A magnetic holding brake in a motor must be set to an air gap of 0.2 to 0.3 mm, but the lengths that set it add up differently in each motor, leaving 0.3 to 1.2 mm to be filled under the brake's magnet body. The body is 72 mm across and sits on a 42 mm pilot; taking their common axis as zero, three M4 screws pass on a 58 mm circle, the first at 90°, and a socket of 6.5 × 5 mm sticks through at (−30, 0) mm. With one to a motor, 10,000 are used a year.

A single shim, picked by measurement, sets the gap with no threads or adjusters to work loose. A pile of thin ones would spring and trap dirt. So the same outline is stamped in several gauges from 0.3 to 1.21 mm; the nominal one is 0.61 mm.

It covers the body's whole 72 mm face, so the screws can't tilt the brake. The 43 mm bore clears the pilot by 0.5 mm all round and leaves the centring to it. Three 4.5 mm holes pass the screws, and a 9.5 mm hole clears the socket, whose diagonal is 8.2 mm.

Stainless 304 needs no plating, which would add to a thickness that matters to a few hundredths.

The model, in FreeCAD:

```python
"""Brake shim."""

import math
import FreeCAD as App
import Part
from FreeCAD import Vector

CLEARANCE = {3: 3.4, 4: 4.5, 5: 5.5}
BRAKE_D = 72
BRAKE_CIRCLE = 58
BRAKE_SCREWS = 3
BRAKE_SHIM, BRAKE_SHIM_BORE = 0.61, 43  # under the magnet body; picked from 0.3 to 1.21 to set the gap
BRAKE_SOCKET_AT = (-30, 0)
BRAKE_SOCKET_HOLE = 9.5


def polar(radius, angle):
    return radius * math.cos(math.radians(angle)), radius * math.sin(math.radians(angle))


def circle_of(diameter, count, start=0):
    return [polar(diameter / 2, start + 360 * k / count) for k in range(count)]


BRAKE_HOLES = circle_of(BRAKE_CIRCLE, BRAKE_SCREWS, 90)

shim = Part.makeCylinder(BRAKE_D / 2, BRAKE_SHIM)
shim = shim.cut(Part.makeCylinder(BRAKE_SHIM_BORE / 2, BRAKE_SHIM))
for x, y in BRAKE_HOLES:
    shim = shim.cut(Part.makeCylinder(CLEARANCE[4] / 2, BRAKE_SHIM, Vector(x, y, 0)))
shim = shim.cut(Part.makeCylinder(BRAKE_SOCKET_HOLE / 2, BRAKE_SHIM, Vector(*BRAKE_SOCKET_AT, 0)))

result = shim
Part.show(result)
```
